A camera gimbal rides on two round rails under a multirotor. Each rail hangs from the hub's bottom plate by two of these parts, 100 mm apart.

Taking the rail's axis as datum:
- The rail is a 12 mm laminate tube. It must slide for balancing the camera, then be locked with a hand key.
- The plate's underside is 29 mm above the axis. Two M3 screws come down through it, 14 mm apart across the rail and centred over it, and reach 6 mm into the part.
- With the camera at the rail's front end, a hard landing puts 75 N downward on the front hanger.

The rail must not be scored, and weight should be low. 400 a year.

Seventy-five newtons is a light load, so the screws and the grip on the rail set the sizes. A profile milled from 7 mm plate of 7075 leaves 2 mm of metal on each side of the M3 threads that enter its top edge. The threads are 7 mm deep for screws that reach in 6.

The head is 22 mm wide to take the two screws and narrows to an 18 mm ring round the rail, about 3 mm thick. The bore is reamed to 12.03 mm and countersunk at both faces, so the rail slides without being scored.

Below the ring a 12 mm wide lug is split by a 2.4 mm slit, and one M3 screw, 11.5 mm under the axis, draws it shut. Slackening that screw frees the rail for balancing. A 9 mm window between bore and head takes out metal that carries little.

The part in build123d (millimetres):

```python
"""Rail hanger. The rail runs along z through the origin, and y points up to the plate."""

import math
from build123d import *

PITCH = {2.5: 0.45, 3: 0.5, 4: 0.7, 6: 1.0}
M3_CLEAR = 3.2
DRILL_POINT = 118
REAMED_PLAY = 0.03
LEAD_IN = 0.3
POST_THREAD = 7
EAR_FILLET = 1.7
RAIL_D = 12
RAIL_DROP = 29
HANGER_T = 7
HANGER_W = 22
HANGER_SCREWS = 14
HANGER_RING = 18
HANGER_LUG, HANGER_SLIT, HANGER_PINCH, HANGER_WINDOW = (12, 15), 2.4, 11.5, (14, 9)


class TappedHole(BasePartObject):
    """A blind metric thread below the location, with the core drill's run-out and point."""

    def __init__(self, size, depth, mode=Mode.SUBTRACT):
        core, drilled = (size - PITCH[size]) / 2, depth + 1.5 * PITCH[size]
        point = core / math.tan(math.radians(DRILL_POINT / 2))
        outline = Wire.make_polygon([(0, 0, 0), (size / 2, 0, 0), (size / 2, 0, -depth), (core, 0, -depth), (core, 0, -drilled), (0, 0, -drilled - point)])
        super().__init__(Solid.revolve(Face(outline), 360, Axis.Z), mode=mode)


class Bore(BasePartObject):
    """A flat-bottomed or through hole below the location."""

    def __init__(self, d, depth, mode=Mode.SUBTRACT):
        super().__init__(Solid.make_cylinder(d / 2, depth, Plane.XY.offset(-depth)), mode=mode)


def facing(origin, normal):
    return Plane(origin, z_dir=normal).location


def rounded_polygon(points, radius):
    with BuildSketch() as shape:
        with BuildLine():
            Polyline(*points, close=True)
        make_face()
        fillet(shape.vertices(), radius)
    face = shape.sketch.faces()[0]
    return face if face.normal_at().Z > 0 else -face


def mirrored(half):
    """A closed outline from its half at +x."""
    return [*half, *[(-x, y) for x, y in reversed(half) if x]]


def hanger_outline():
    (lug_w, lug_l), ring, head = HANGER_LUG, HANGER_RING / 2, HANGER_W / 2
    return rounded_polygon(mirrored([(lug_w / 2, -lug_l), (lug_w / 2, -7), (ring, -4), (ring, 8), (head, 18), (head, RAIL_DROP)]), EAR_FILLET)


(lug_w, lug_l), (window_y, window_d), outline = HANGER_LUG, HANGER_WINDOW, hanger_outline()
with BuildPart() as hanger:
    extrude(outline, HANGER_T / 2, both=True)
    with Locations(*[facing((0, 0, side * HANGER_T / 2), (0, 0, side)) for side in (1, -1)]):
        CounterSinkHole((RAIL_D + REAMED_PLAY) / 2, (RAIL_D + REAMED_PLAY) / 2 + LEAD_IN, HANGER_T, 90)
    with Locations((0, window_y)):
        Hole(window_d / 2)
    Box(HANGER_SLIT, lug_l, HANGER_T, align=(Align.CENTER, Align.MAX, Align.CENTER), mode=Mode.SUBTRACT)
    with Locations(*[facing((side * HANGER_SCREWS / 2, RAIL_DROP, 0), (0, 1, 0)) for side in (1, -1)]):
        TappedHole(3, POST_THREAD)
    with Locations(facing((lug_w / 2, -HANGER_PINCH, 0), (1, 0, 0))):
        Bore(3, lug_w)
        Bore(M3_CLEAR, lug_w / 2)

result = hanger.part
```
